A crawler's camera head must come off by hand, and this socket is the fixed half of that joint. Zero is the rear face of the ring that holds it; forward is positive.

The ring has a 48 mm bore and is 21 mm thick. Two M4 countersunk screws come in through its sides, 6 mm ahead of zero and a quarter turn from the key pin. The head enters with a 40 mm spigot that carries two O-rings, at 29.5 and 32.5 mm; its collar stops at 35 mm. The head's nut is M48 × 1.5 and reaches back to 22 mm. A 4 mm key pin, 14.8 mm off the axis, clocks the head.

The contact insert has its mating face at 12 mm, a 22 mm collar that stops 5.6 mm deep, and a 20 mm body, 12 mm long overall. A 6 mm wide lug on the collar, opposite the key pin, clocks it; a 1 mm circlip ahead of the collar, in a groove 23 mm across and 1.1 mm wide, holds it. A panel connector, M16 × 1.5 with a 24 mm hexagon, closes the rear. Its six wires need 119 mm of length stored between the two.

The head weighs 2.8 kg with its spigot and nut, centred 140 mm ahead of zero, and may twist the joint with 1.1 N m. Wet and gritty; 150 per year.

The head hangs on this piece with 2.8 × 9.81 × 0.14 = 3.8 N m, which is light, so anodised 6061 will do. All fits share one axis, so it is turned.

A 54 mm rear body makes the shoulder against the ring. The 47.96 mm barrel passes through, and two M4 threads in its sides lock it. An undercut from 21 to 24 mm ends the M48 thread; over the 40 mm bore it leaves (45.8 − 40) / 2 = 2.9 mm of wall. The bore's mouth is chamfered, to lead the O-rings in.

At its floor, a stepped seat with a clip groove and a notch holds the insert. The key pin sits 6 mm deep beside it and sees 1.1 / 0.0148 = 74 N.

Behind the insert a 20 mm room runs back about 35 mm. The wires coil up there, so the insert can be soldered outside and then pushed home. The last 9 mm take the M16 connector.

CAD program (build123d, mm):

```python
"""Head socket."""

import math
from build123d import *

Y = Vector(0, 1, 0)
Z = Vector(0, 0, 1)
CUT = Mode.SUBTRACT
SIGNS = (1, -1)
PITCH = {1.6: 0.35, 2: 0.4, 2.5: 0.45, 3: 0.5, 4: 0.7, 5: 0.8, 6: 1, 8: 1.25}
DRILL_POINT = 140
LEAD_IN = 0.4
SLIDE = 0.04  # play of a spigot, taken off the shaft
PRESS = 0.02  # the undersize reamer for a pin that stays in
INSERT_L = 12
INSERT_GAP = 0.5
INSERT_NOSE = 2.6
INSERT_STOP = 5.6
INSERT_STEP = 2
INSERT_LUG, LUG_IN = 6, 0.5  # width of the lug that clocks an insert, and how far its middle lies inside the rim
INSERT_CLIP_GROOVE = (1.1, 0.5)
KEY_PIN_IN = 6
BOOT_M = 16
CARRIER_RING_T = 21
SOCKET_SCREW_AT = 6
SOCKET_D = 54
SOCKET_BACK = -44
SOCKET_M = 48
SOCKET_MOUTH = 35
SPIGOT_D = 40
SPIGOT_END = 12.5
HEAD_INSERT_D = 22
HEAD_PIN_AT = 14.8
HEAD_PIN_D = 4


def stand(origin, z_dir, x_dir=None):
    """A place at origin whose Z points along z_dir."""
    return Location(Plane(origin, x_dir=x_dir, z_dir=z_dir))


def on(outward, points):
    """Places for holes that open toward outward."""
    return Locations(*[stand(p, outward) for p in points])


def half_section(points):
    """The face that is revolved about Z: corners (diameter, z), or (diameter, z, chamfer)."""
    spots, outline = [Vector(p[0] / 2, 0, p[1]) for p in points], []
    for k, (p, here) in enumerate(zip(points, spots)):
        near = spots[k - 1], spots[(k + 1) % len(spots)]
        outline += [here + (q - here).normalized() * p[2] for q in near] if len(p) > 2 and p[2] else [here]
    return Face(Wire.make_polygon(outline))


def hole(*steps):
    """Takes a round hole out at the current places: corners (diameter, depth) from the mouth inward."""
    outline = [(0, -steps[0][1]), *[(d, -deep) for d, deep in steps]] + ([(0, -steps[-1][1])] if steps[-1][0] else [])
    add(Solid.revolve(half_section(outline), 360, Axis.Z), mode=CUT)


def point_of(d):
    return d / 2 / math.tan(math.radians(DRILL_POINT / 2))


def through(d, depth):
    hole((d, 0), (d, depth))


def seat(d, depth, *further):
    """A bore with its lead-in."""
    hole((d + 2 * LEAD_IN, 0), (d, LEAD_IN), (d, depth), *further)


def dowel_hole(d, depth):
    """Reamed, with the drilled end beyond."""
    core = round(d - 0.2, 1)
    hole((d + 0.6, 0), (d, 0.3), (d, depth), (core, depth), (core, depth + 0.6), (0, depth + 0.6 + point_of(core)))


def tap_drill(m, pitch=None):
    return round(m - (pitch or PITCH[m]), 2)


def tapped(m, depth, pitch=None, start=0):
    """A blind thread, drilled two pitches deeper."""
    core, end = tap_drill(m, pitch), depth + 2 * (pitch or PITCH[m])
    hole((m, start), (m, depth), (core, depth), (core, end), (0, end + point_of(core)))


def groove(d_from, d_to, z_from, z_to):
    revolve(half_section([(d_from, z_from), (d_to, z_from), (d_to, z_to), (d_from, z_to)]), Axis.Z, mode=CUT)


def insert_seat(d, z, way):
    """From the mouth at z: the clip's groove, the lug's notch on -X and the collar's stop, then the narrower bore in which the O-ring seals."""
    body, (wide, deep) = d - INSERT_STEP, INSERT_CLIP_GROOVE
    with on(-way * Z, [(0, 0, z)]):
        seat(d, INSERT_STOP, (body + 2 * LEAD_IN, INSERT_STOP), (body, INSERT_STOP + LEAD_IN), (body, INSERT_L + INSERT_GAP))
    groove(body, d + 2 * deep, z + way * (INSERT_NOSE - wide), z + way * INSERT_NOSE)
    with on(-way * Z, [(LUG_IN - d / 2, 0, z)]):
        through(INSERT_LUG, INSERT_STOP)


floor, way, barrel = SPIGOT_END - INSERT_GAP, HEAD_INSERT_D - INSERT_STEP, SOCKET_M - SLIDE
with BuildPart() as socket:
    revolve(half_section([(BOOT_M, SOCKET_BACK), (SOCKET_D, SOCKET_BACK, 6), (SOCKET_D, 0), (barrel, 0), (barrel, SOCKET_MOUTH, 1), (SPIGOT_D, SOCKET_MOUTH, 0.8), (SPIGOT_D, floor),
                          (way, floor), (way, SOCKET_BACK + 9), (BOOT_M, SOCKET_BACK + 9)]), Axis.Z)
    groove(SOCKET_M - 2.2, SOCKET_M + 1, CARRIER_RING_T, CARRIER_RING_T + 3)
    insert_seat(HEAD_INSERT_D, floor, -1)
    with on(Z, [(HEAD_PIN_AT, 0, floor)]):  # for the key
        dowel_hole(HEAD_PIN_D - PRESS, KEY_PIN_IN)
    for s in SIGNS:
        with on(s * Y, [(0, s * SOCKET_M / 2, SOCKET_SCREW_AT)]):
            tapped(4, 5.5)

result = socket.part
```
